A status lamp sits on a circuit board inside a handheld instrument, and its light has to show at the front. Put the datum on the lamp's axis at the inner face of the front wall. The wall is 3 mm thick and has a 2.4 mm hole. The board's face is 4.0 mm behind the wall. The lamp on it is up to 2.5 mm across and 1.2 mm high. Board and wall are screwed together after your piece is laid in, and nothing else holds it. A rubber key's frame passes 2.75 mm from the axis, so there's little room to the side. Fingers and dust will touch the front end. Two per instrument, 10,000 a year.

Clear polycarbonate, injection moulded in a polished tool, carries the light and survives fingers. The piece is round and has two diameters. A stem 2.2 mm across goes through the wall's hole with 0.1 mm of play a side and ends 0.2 mm proud, with a chamfered tip.

Behind the wall it widens to a foot 5.4 mm across, which just clears the key's frame. The foot is 3.9 mm long in a 4.0 mm gap, so wall and board trap it without glue and without pressing on the board. Its end is hollowed by 1.4 mm, about 3.1 mm wide, so that it stands over the lamp and catches its light from close by. The mould parts at the foot's shoulder, where the line is hidden.

The part in OpenSCAD (millimetres):

```openscad
// Light pipe. Its hollow foot stands over the lamp, shut in between shell and board.

$fn = 96;

FASCIA_T = 3;
PIPE_D = 2.2;
PIPE_FOOT = 5.4;
KEY_BOARD_Y = 7;

r = PIPE_D / 2;
foot = PIPE_FOOT / 2;
end = FASCIA_T + 0.1 - KEY_BOARD_Y;

// A (radius, z) profile revolved about z.
module turned(profile) {
    rotate_extrude() polygon(profile);
}

turned([
    [0, end + 1.4],
    [1.55, end + 1.4],
    [1.6, end],
    [foot - 0.05, end],
    [foot, 0],
    [r, 0],
    [r, FASCIA_T - 0.2],
    [r - 0.4, FASCIA_T + 0.2],
    [0, FASCIA_T + 0.2],
]);
```
